This part turns a robot's arm through 90° between elbow joint and forearm. Datum: the point where the two axes cross at a right angle.
- Elbow end, 73.5 mm from the datum: fits over a Ø105.88 spigot, 12 mm deep; outside Ø116, beside the joint's Ø118 housing.
- Forearm end, also 73.5 mm out: fits over a Ø93.88 spigot, 12 mm deep; outside Ø104.
- Each spigot has ten evenly spaced radial M4 threads at half its depth, for countersunk screws, and a 3 mm key pin 4.5 mm from the bend's end face, on the outer side of the bend and midway between two threads.
- A rubber ring covers the screw heads at each end, and presses a PTFE slide ring across the 0.5 mm gap to the next part. Both lie on a seat 2 mm smaller than the outside.
- A bundle of wires about 3.5 mm thick passes through.
- Torque about the elbow's axis: 150 Nm at peak, 408 Nm in a collision.
- Splashed and wiped down.
- 5,000 a year.

A hollow right-angle bend cannot release a straight metal core, so the inside needs a sand core. At 5,000 a year a metal mould pays for the outside. That makes it a gravity die casting, in A356. The round outside parts along the plane of the bend and needs no extra draft.

The centre line has a radius of 61 mm, and the body narrows smoothly from 116 to 104 mm. Walls are 6 mm at the ends, where 1 mm a side is machined off for bores and ring seats, and 4 mm halfway round.

The weakest ring is the forearm's sleeve, 102 mm outside and 94 inside once machined, with a modulus of 29,000 mm³. A collision of 408 Nm gives 14 MPa there, and somewhat more between the countersinks. Strength would allow less; the 4 mm halfway serves the pour and the stiffness.

Both ends are bored square to each other. Their countersinks and key notches are cut from the same bores, so the axes stay true.

The part in build123d (millimetres):

```python
"""Elbow bend."""

import math
from dataclasses import dataclass
from functools import cache
from build123d import *

UPPER_PLANE = 176
FORE_PLANE = 39
LEAD_IN = 0.5
PITCH = {2: 0.4, 3: 0.5, 4: 0.7, 5: 0.8, 6: 1.0, 8: 1.25, 12: 1.75}
CLEARANCE = {2: 2.5, 3: 3.4, 4: 4.5, 5: 5.5, 6: 6.6, 8: 8.5, 12: 12.5}
SUNK_HEAD = {3: (6.72, 2), 4: (8.96, 2.5)}  # ISO 10642: head, key
STOCK = 0.4


@dataclass(frozen=True)
class Seam:
    """A screwed connection: a sleeve over a spigot, radial countersunk screws, and two rings over their heads."""
    name: str
    outer: float
    spigot: float
    stop: float  # the shoulder that the sleeve stops on
    length: float
    screw: int
    screw_length: int
    count: int

    seat = property(lambda s: s.outer - 2)
    head = property(lambda s: s.seat / 2 - 0.3)
    bore = property(lambda s: 2 * math.floor(s.head - s.screw_length))
    ring_bore = property(lambda s: round(s.seat / (1 + RING_STRETCH), 1))


FORE_SEAM = Seam("Forearm", 104, 94, 99, 12, 4, 12, 10)
MEDIUM_SEAM = Seam("Medium", 116, 106, 111.5, 12, 4, 12, 10)
SEAM_GAP = 0.5
RING_STRETCH = 0.015
KEY_PIN = 3
KEY_AT = 4.5
KEY_NOTCH = 3.2
RIM_SLANT, RIM_ABOVE_PORT = 17, 1.5
WEB = 4
PILOT = 2
ROTARY_RING = 4
BEARING_WIDTH = 7
AIR_GAP = 0.5
RETAINER_GROOVE = (0.6, 0.9)
RETAINER_LAND = 1.2
SHIELD_GAP, SHIELD, WAVE_WASHER, SHIM, LINING, STAR = 0.8, 0.76, 1.8, 0.76, 0.5, 1.52  # the brake's stack; a lined shim lies on each side of the star
PIN_LENGTH = 13.5
PIN_HEAD = 12
PIN_CLEAR = 2
BUFFER_DEPTH = 10
WELL_DEPTH = 36
WELL_FLOOR = 7
SPRING_FITTED = 7.5
ENCODER_RING = 4
READER = (12, 14, 3)
OUTPUT_READER = (6, 12, 8)
RING_SETTING = 1.2
LOW_POST, CARRIER, SPACER, BOARD, BOARD_POST, GUIDE = 18, 3.04, 3, 1.6, 12, 1.52
NOTCH_INSET = 2  # the notches end so far inside the brake pin's circle, clear of the star
BUSHING_WALL = 2


@dataclass(frozen=True)
class Module:
    """One size of joint. Z runs from the output to the cap, X to the side port; the origin is where their axes cross."""
    name: str
    seam: Seam
    radius: float
    mouth: float
    port: float
    top: float
    blend: float
    cap_screws: int
    cap_post: float
    skirt: float  # the housing's mouth over the output flange
    gear_size: int  # hat-type strain wave unit with its crossed roller bearing
    gear: float
    gear_circle: float
    gear_width: float
    ring: float
    ring_circle: float
    teeth: float
    screw: int
    gear_screw: int
    ring_screw: int
    ring_screws: int
    stator: float  # frameless motor
    stator_bore: float
    stack: float
    winding: float
    shaft: float
    shaft_bore: float
    bearing: float
    front_bearing: tuple  # outside, width
    circlip: tuple  # DIN 471: groove, its width, thickness
    lugs: tuple  # DIN 471: their height, the ring's greatest width, their holes
    wave: tuple  # the brake's spring: outside, strip, free height, newtons as fitted
    tube: float
    tube_bore: float
    tube_bearing: float
    grommet: float  # its bore, which grips the bus at the wire tube
    bushing: float  # the same at the carrier plate
    post: float  # radius of the standoffs and cap screws
    pin: float  # radius of the brake pin
    star_overlap: float  # the star's arms reach so far past the edge of the pin's head, and pass inside the standoffs
    board: float  # radius
    bridge: float  # radius of its transistors
    motor_plug: float  # radius
    reader_at: float  # degrees from the side port
    output_reader_at: float
    dowels_at: tuple
    leads_at: float
    pad_at: float
    bus_plugs: tuple  # radius and angle of the plug toward the port, and toward the wire tube

    rim = property(lambda j: j.radius + RIM_ABOVE_PORT - j.radius * math.tan(math.radians(RIM_SLANT)))
    seal_bore = property(lambda j: j.seam.stop + 0.5)
    seal_land = property(lambda j: j.seal_bore - 2 * ROTARY_RING)
    seal_floor = property(lambda j: -j.mouth + j.skirt + 0.5)
    stop = property(lambda j: -j.mouth - SEAM_GAP)
    posts = property(lambda j: tuple(360 * (k + 0.5) / j.cap_screws for k in range(j.cap_screws)))
    ring_face = property(lambda j: -j.mouth + j.skirt - PILOT)
    nose = property(lambda j: j.ring_face - j.front_bearing[1])
    flange_floor = property(lambda j: j.stop - j.seam.length / 2 + j.seam.screw / 2 + 1)
    gear_face = property(lambda j: -j.mouth + j.skirt + j.screw + 1)
    shoulder = property(lambda j: j.gear_face + j.gear_width)
    thread = property(lambda j: j.gear_screw - j.gear_width + 2 * PITCH[j.screw])
    boss_top = property(lambda j: j.shoulder + j.thread + j.screw + 2)
    cam_end = property(lambda j: j.ring_face + 4 * j.screw + 2)
    stack_start = property(lambda j: j.shoulder + 1 + j.winding)
    stack_end = property(lambda j: j.stack_start + j.stack)
    bulkhead = property(lambda j: j.stack_end + max(j.winding + 2, 8))
    deck = property(lambda j: j.bulkhead + WEB)
    rear_bearing = property(lambda j: j.deck - 2 - BEARING_WIDTH)
    boss = property(lambda j: j.rear_bearing - RETAINER_GROOVE[1] - RETAINER_LAND)
    shield = property(lambda j: j.deck + SHIELD_GAP)
    star = property(lambda j: j.shield + SHIELD + WAVE_WASHER + SHIM + LINING)
    shims = property(lambda j: (j.star - LINING - SHIM, j.star + STAR + LINING))
    linings = property(lambda j: (j.star - LINING, j.star + STAR))
    clip = property(lambda j: j.shims[1] + SHIM)
    star_tip = property(lambda j: j.pin - PIN_HEAD / 2 + j.star_overlap)
    buffer = property(lambda j: j.deck - BUFFER_DEPTH)
    well = property(lambda j: max(j.deck - WELL_DEPTH, j.shoulder + WELL_FLOOR))
    pin_floor = property(lambda j: j.deck + PIN_CLEAR - PIN_LENGTH - SPRING_FITTED)
    post_seat = property(lambda j: j.deck - STOCK)
    carrier = property(lambda j: j.post_seat + LOW_POST)
    shaft_end = property(lambda j: j.carrier - READER[2] - AIR_GAP)
    reader = property(lambda j: j.shaft / 2 + 8)
    output_reader = property(lambda j: (j.tube_bearing + OUTPUT_READER[0]) / 2 + 0.3)
    board_under = property(lambda j: j.carrier + CARRIER + SPACER)
    board_top = property(lambda j: j.board_under + BOARD)
    guide = property(lambda j: j.board_top + BOARD_POST)
    output_ring = property(lambda j: j.carrier + CARRIER + OUTPUT_READER[2] + AIR_GAP)
    tube_end = property(lambda j: j.output_ring + ENCODER_RING + RING_SETTING)
    cap_floor = property(lambda j: j.guide + GUIDE + j.cap_post)
    notch = property(lambda j: j.pin - NOTCH_INSET)
    bushing_hole = property(lambda j: j.bushing + 2 * BUSHING_WALL)
    bushing_at = property(lambda j: j.board - 1 - j.bushing_hole / 2)
    grease_ring = property(lambda j: j.teeth + 3)


MEDIUM = Module("Medium", MEDIUM_SEAM, radius=59, mouth=63, port=73.5, top=77, blend=8, cap_screws=3, cap_post=12, skirt=5,
                gear_size=25, gear=110, gear_circle=102, gear_width=24, ring=85, ring_circle=77, teeth=63, screw=4, gear_screw=30, ring_screw=14, ring_screws=12,
                stator=80, stator_bore=52, stack=24, winding=6, shaft=35, shaft_bore=28, bearing=47, front_bearing=(47, 7), circlip=(33, 1.6, 1.5), lugs=(5.6, 3.9, 2.5), wave=(44, 0.4, 3, 170),
                tube=20, tube_bore=16, tube_bearing=27, grommet=3, bushing=4, post=48, pin=45, star_overlap=3.5, board=53, bridge=26, motor_plug=42, reader_at=152, output_reader_at=180, dowels_at=(90, 270),
                leads_at=210, pad_at=270, bus_plugs=((35, -24), (35, 24)))
BEND_LEG, BEND_RADIUS = UPPER_PLANE - FORE_PLANE + MEDIUM.stop, 61
BEND_WALL, BEND_MIDDLE = 6, 4  # its wall at the sleeves, and halfway


def polar(radius, degrees, z=0.0):
    return Vector(radius * math.cos(math.radians(degrees)), radius * math.sin(math.radians(degrees)), z)


def spaced(count, start=0.0):
    return [start + 360 * k / count for k in range(count)]


def broken(points):
    """A closed profile with its corners cut: a third number is a chamfer, or if negative a radius. Gives (r, z, radius of the arc that ends here)."""
    out = []
    for before, here, after in zip(points[-1:] + points[:-1], points, points[1:] + points[:1]):
        p, size = Vector(*here[:2]), here[2] if len(here) > 2 else 0
        if not size:
            out.append((p.X, p.Y, 0))
            continue
        back, on = (Vector(*before[:2]) - p).normalized(), (Vector(*after[:2]) - p).normalized()
        reach = size if size > 0 else -size / math.tan(math.radians(back.get_angle(on)) / 2)
        a, b = p + back * reach, p + on * reach
        out += [(a.X, a.Y, 0), (b.X, b.Y, 0 if size > 0 else math.copysign(size, back.cross(on).Z))]
    return out


def profile(points, plane=Plane.XZ):
    """The face that a revolve or an extrusion starts from."""
    corners = broken(list(points))
    with BuildSketch(plane) as sketch:
        with BuildLine():
            for a, b in zip(corners[-1:] + corners[:-1], corners):
                RadiusArc(a[:2], b[:2], b[2]) if b[2] else Line(a[:2], b[:2])
        make_face()
    return sketch.sketch


def radial(radius, degrees, z):
    """A place on a round face, its Z pointing outward."""
    return Plane(polar(radius, degrees, z), (0, 0, 1), polar(1, degrees)).location


def seam_screws(s):
    """A connection's frame lies on the sleeve's end, Z pointing out of it, X to the key pin."""
    return [radial(s.head, a, -s.length / 2) for a in spaced(s.count, 180 / s.count)]


@cache
def sleeve_cuts(s):
    """The countersunk holes of a sleeve, and its notch for the key pin."""
    head, hole = SUNK_HEAD[s.screw][0] / 2, CLEARANCE[s.screw] / 2
    with BuildPart() as sunk:
        revolve(profile([(0, 0.6), (head + 0.6, 0.6), (hole, hole - head), (hole, s.spigot / 2 - s.head - 1), (0, s.spigot / 2 - s.head - 1)]), Axis.Z)
    with BuildPart() as cuts:
        with Locations(*seam_screws(s)):
            add(sunk.part)
        with Locations((s.spigot / 2 + 2, 0, -KEY_AT - KEY_PIN / 2 - 0.5)):
            Box(8, KEY_NOTCH, 8, align=(Align.CENTER, Align.CENTER, Align.MIN))
    return cuts.part


def sleeve_turning(s, past=3):
    """What is cut from a cast sleeve: its end face, the rings' seat and the bore."""
    return profile([(0, past), (s.outer / 2 + past, past), (s.outer / 2 + past, -s.length), (s.seat / 2, -s.length), (s.seat / 2, 0),
                    (s.spigot / 2, 0, LEAD_IN), (s.spigot / 2, -s.length - 1), (0, -s.length - 1)])


BEND_ENDS = ((MEDIUM_SEAM, Plane((0, 0, BEND_LEG), (-1, 0, 0), (0, 0, 1))), (FORE_SEAM, Plane((BEND_LEG, 0, 0), (0, 0, -1), (1, 0, 0))))


@cache
def bend_body(wall=0.0, past=0.0):
    """The bend narrows from the elbow joint to the forearm; with a wall, the room inside it. Its ends run on by past."""
    sections = []
    for k in range(9):
        turn, taper = math.radians(90 * k / 8), (1 - math.cos(math.pi * k / 8)) / 2
        centre = Vector(1 - math.cos(turn), 0, 1 - math.sin(turn)) * BEND_RADIUS
        with BuildSketch(Plane(centre, (math.cos(turn), 0, math.sin(turn)), (math.sin(turn), 0, -math.cos(turn)))) as section:
            Circle((MEDIUM_SEAM.outer + (FORE_SEAM.outer - MEDIUM_SEAM.outer) * taper) / 2 - wall + (BEND_WALL - BEND_MIDDLE) * math.sin(2 * turn) * (wall > 0))
        sections.append(section.sketch)
    with BuildPart() as body:
        loft(sections)
        for end in body.faces().filter_by(GeomType.PLANE):
            extrude(end, amount=BEND_LEG - BEND_RADIUS + past)
    return body.part


@cache
def make_elbow_bend():
    with BuildPart() as bend:
        add(bend_body())
        add(bend_body(BEND_WALL, 1), mode=Mode.SUBTRACT)
        for s, end in BEND_ENDS:
            revolve(end.location * sleeve_turning(s), Axis(end.origin, end.z_dir), mode=Mode.SUBTRACT)
            with Locations(end):
                add(sleeve_cuts(s), mode=Mode.SUBTRACT)
    return bend.part


result = make_elbow_bend()
```
